This part walls off a drone's lithium battery from wiring and electronics; it stands on the body's floor, held by four 2 mm screws from below, 24.8 and 63.3 mm aft of the latched pack's front face and 25.2 mm off the middle. The pack, 43.4 mm wide and 1.2 to 65.5 mm above the floor, slides in from the rear against two 8 mm springs of 11 N, 5.1 mm long, 8 mm off the middle and 8.9 mm up; a 60 mm square circuit board has its rear face 6.7 mm ahead of the pack, holes 19 mm off the middle at 10.4 and 62.4 mm up, and a 27 × 9 mm plug at 33.4 mm. The sides must cover flank openings 69.7 to 95.8 mm aft and up to 26.8 mm high, stay within 24.2 mm of the middle there, and end before the latch housings, 92.3 mm aft above 39.6 mm. The latches' hooks reach forward outside the sides, to 84.7 mm aft, 48.6 to 56.6 mm up, and when pressed swing in to 23.6 mm from the middle; 3,000 a year.

A cell fault must not feed a fire, so I choose flame-retardant PC-ABS, injection moulded at 3,000 a year. The liner is a box open below and at the tail, with 1.3 mm walls and 0.55° of draft, so the core leaves downward. Inside it narrows from 45.2 mm at the floor to 43.9 mm under the roof, which still clears the pack by about 0.25 mm a side.

Two niches in the front wall, 8.5 mm wide and about 3 mm deep, house the springs; without them the springs would have too little length. Four bosses carry the circuit board clear of the wall, and a 29 × 11 mm window passes its plug. A slide forms bosses and window.

The rear edge is stepped. Low down, the sides run on to close the flank openings; higher up they end 2 to 3.5 mm ahead of the latch housings, and pass inside the pressed hooks with 0.1 to 0.2 mm to spare while the pack is central. That edge leans 3.2°, so the mould's halves can shut on it. The pack's side play of 0.25 mm is more than the hooks have to spare, though: if the latches are held pressed as it goes in, a hook can catch on the edge. So the part as drawn must change: from 83 mm aft and 47 mm up, right through the rear edge and the top, the sides must lose 0.4 mm on the outside. That leaves 0.9 mm of wall and 0.5 mm beside the hooks, twice the play, and the mould can still open upward. Rounded roots, mostly 0.6 mm, stiffen the niches and screw bosses.

The part in build123d (millimetres):

```python
"""Bay liner. x runs aft, z up, and y = 0 is the middle; the latched pack's front face is at x = -29.3, the body's floor at z = 25.1."""

import math
from build123d import *

def sin(angle):
    return math.sin(math.radians(angle))


def tan(angle):
    return math.tan(math.radians(angle))


def pairs(*spots):
    """Each spot on the left and on the right."""
    return [(x, side * y, *rest) for x, y, *rest in spots for side in SIDES]


def oblong(x0, x1, y0, y1, radius=0):
    (x0, x1), (y0, y1) = sorted((x0, x1)), sorted((y0, y1))
    return [(x0, y0, radius), (x1, y0, radius), (x1, y1, radius), (x0, y1, radius)]


LEFT, RIGHT = -1, 1
SIDES = (LEFT, RIGHT)
WALL = 1.5
SHUT_OFF = 3.2  # the lean of the rear edge, along which the halves of the mould shut on each other
THIN_ROOT_R = 0.6
TIGHT_ROOT_R = 0.4
PILOT_D = 1.6
BELLY_Z = 23.6
LINER_SCREWS = pairs((-4.5, 25.2), (34, 25.2))
FLOOR_Z = BELLY_Z + WALL
REAR_HINGE = (56, 37, 44.5)
BUTTRESS_X = (40.6, 69.5)
BAY_X, BAY_Y, BAY_TOP = -30.9, 22.1, 91
EJECTORS = [(-8, 34), (8, 34)]
EJECTOR_X = -34.3
NICHE_WALL = 1.2
EJECTOR = dict(wire=0.7, outer=8, active_coils=2.5, free_length=10)
LATCH_X = 63
PACK_Z = (26.3, 90.6)
PACK_MID = sum(PACK_Z) / 2
SOCKET = (26, 8)
LINER_T = 1.3
POWER_BOARD_X = -36
POWER_BOARD_Z = 61.5
POWER_BOARD_SCREWS = [(y, z) for y in (-19, 19) for z in (-26, 26)]
CUT = Mode.SUBTRACT
SIDE = Plane.XZ  # sketches in x and z; the normal is -y
FRONT = Plane.YZ  # sketches in y and z; the normal is +x


def legs_of(corners):
    """For each corner: its point, the ways to its neighbours, and how far its rounding reaches along them."""
    points = [Vector(c[0], c[1]) for c in corners]
    for k, point in enumerate(points):
        back, on = points[k - 1] - point, points[(k + 1) % len(points)] - point
        reach = corners[k][2] if len(corners[k]) > 2 else 0
        yield point, back.normalized(), on.normalized(), min(reach, 0.48 * back.length, 0.48 * on.length)


def inset(corners, distance):
    """The outline moved inward all round (outward if negative)."""
    turn = math.copysign(1, sum(a[0] * b[1] - b[0] * a[1] for a, b in zip(corners, [*corners[1:], corners[0]])))
    moved = []
    for point, back, on, reach in legs_of(corners):
        first, second = Vector(back.Y, -back.X) * turn, Vector(-on.Y, on.X) * turn
        shift = (first + second) * (distance / (1 + first.dot(second)))
        moved.append((point.X + shift.X, point.Y + shift.Y, reach and max(reach - shift.dot(on), 0.25)))
    return moved


def outline(corners, plane=Plane.XY):
    """A closed wire through corners (u, v, reach), each rounded by an arc that reaches so far along both sides."""
    edges, ends = [], []
    for point, back, on, reach in legs_of(corners):
        start, end = point + back * reach, point + on * reach
        ends.append((start, end))
        middle = (start + end) / 2
        share = (back - on).length / 2
        edges.append(reach and Edge.make_three_point_arc(start, middle + (point - middle) * (share / (1 + share)), end))
    lines = [Edge.make_line(a[1], b[0]) for a, b in zip(ends, [*ends[1:], ends[0]])]
    return plane * Wire([edge for two in zip(edges, lines) for edge in two if edge])


def face(corners, plane=Plane.XY):
    return Face(outline(corners, plane))


def stack(levels, plane=Plane.XY):
    """A ruled solid through (height, corners) levels."""
    return Solid.make_loft([outline(corners, plane.offset(height)) for height, corners in levels], ruled=True)


def slab(corners, start, end, draft=0, plane=Plane.XY):
    """A prism that has the outline at start and narrows toward end by the draft."""
    if not draft:
        return Solid.extrude(face(corners, plane.offset(start)), plane.z_dir * (end - start))
    return stack([(start, corners), (end, inset(corners, abs(end - start) * tan(draft)))], plane)


def peg(d, start, end, at=(0, 0), draft=0, plane=Plane.XY):
    """A round boss or hole of diameter d at start, narrowing toward end by the draft."""
    base = Plane(plane.from_local_coords((at[0], at[1], start)), plane.x_dir, plane.z_dir * math.copysign(1, end - start))
    length = abs(end - start)
    return Solid.make_cone(d / 2, d / 2 - length * tan(draft), length, base) if draft else Solid.make_cylinder(d / 2, length, base)


def corners_in(part, *zones, inside=True):
    """The sharp inside edges of a part, or its outside ones, whose middles lie in a zone (x0, x1, y0, y1, z0, z1) on either side."""
    normals, found = {}, []
    for wall in part.faces():
        for edge in wall.edges():
            x, y, z = middle = edge @ 0.5
            if any(x0 < x < x1 and y0 < abs(y) < y1 and z0 < z < z1 for x0, x1, y0, y1, z0, z1 in zones):
                normal = wall.normal_at(middle)
                if edge in normals and normals[edge].cross(normal).dot(edge % 0.5) * (1 if inside else -1) > sin(35):
                    found.append(edge)
                normals[edge] = normal
    return found


def finished(builder):
    """The builder's one solid."""
    (solid,) = builder.part.solids()
    return solid


def niches(wall=0):
    """In the bay's front wall, open at the bottom: the seats of the springs that press on the pack."""
    r = EJECTOR["outer"] / 2 + 0.15 + wall
    low = FLOOR_Z - (not wall)
    return [slab(oblong(EJECTOR_X - wall - 0.08, BAY_X + 0.3 - wall, y - r - 0.1, y + r + 0.1), low, z + r, 0.55) for y, z in EJECTORS]


def bay_skin(wall):
    """The battery bay, grown by a wall; it is open at the tail and at the bottom."""
    return slab(oblong(BAY_X - wall - 0.3, 90, -BAY_Y - 0.5 - wall, BAY_Y + 0.5 + wall, 1 + wall), FLOOR_Z - (wall < LINER_T), BAY_TOP + wall, 0.55)


def power_board_plane():
    """The power board's underside: x across, y up, parts toward the nose."""
    return Plane((POWER_BOARD_X, 0, POWER_BOARD_Z), (0, -1, 0), (-1, 0, 0))


def behind_liner():
    """What is cut away at the tail: the sides reach on past the flank openings, and higher up end ahead of the latch housings."""
    step, lean = REAR_HINGE[2] + 13, tan(SHUT_OFF)
    low, high = BUTTRESS_X[1] - 0.3, LATCH_X - 1.6
    return slab([(low + (step - 20) * lean, 20), (100, 20), (100, 100), (high - (100 - step) * lean, 100), (high, step + 0.5), (low, step)], -40, 40, plane=SIDE)


def liner_relief():
    """Lifts the sides' lower edges clear of the rounded feet of the frames that stand on the floor round the flank openings."""
    x, z = BUTTRESS_X[0] - 1, FLOOR_Z + 0.15
    return slab([(x - 1, FLOOR_Z - 1), (x - 1, FLOOR_Z), (x, z), (110, z), (110, FLOOR_Z - 1)], -45, 45, plane=SIDE)


def plug_window():
    return slab(inset(oblong(-SOCKET[0] / 2, SOCKET[0] / 2, PACK_MID - SOCKET[1] / 2, PACK_MID + SOCKET[1] / 2, 0.1), -1.5), BAY_X - 4, BAY_X + 2, plane=FRONT)


board, wall = power_board_plane(), BAY_X - POWER_BOARD_X
with BuildPart() as liner:
    add(bay_skin(LINER_T))
    add([peg(4.4, FLOOR_Z, FLOOR_Z + 6.5, at, 1) for at in LINER_SCREWS])
    add([peg(4.6, 0, -wall + 0.3, at, -1, board) for at in POWER_BOARD_SCREWS])
    add(niches(NICHE_WALL))
    fillet(corners_in(liner.part, (BAY_X - 1.8, BAY_X, 0, BAY_Y, FLOOR_Z, BAY_TOP), (BAY_X, 90, BAY_Y + 1, 30, FLOOR_Z, 35)), THIN_ROOT_R)  # round the niches and the bosses
    add([bay_skin(0), *niches()], mode=CUT)
    fillet(corners_in(liner.part, (EJECTOR_X - 0.5, BAY_X - 1.8, 0, 14, FLOOR_Z, 45)), TIGHT_ROOT_R)  # in the niches
    fillet(corners_in(liner.part, (BAY_X, 90, -1, 30, BAY_TOP - 0.1, BAY_TOP + 0.1)), THIN_ROOT_R)  # under the roof
    add([behind_liner(), plug_window(), liner_relief()], mode=CUT)
    add([peg(PILOT_D, FLOOR_Z - 1, FLOOR_Z + 8, at) for at in LINER_SCREWS], mode=CUT)
    add([peg(PILOT_D, 1, -wall + 0.7, at, plane=board) for at in POWER_BOARD_SCREWS], mode=CUT)

result = finished(liner)
```
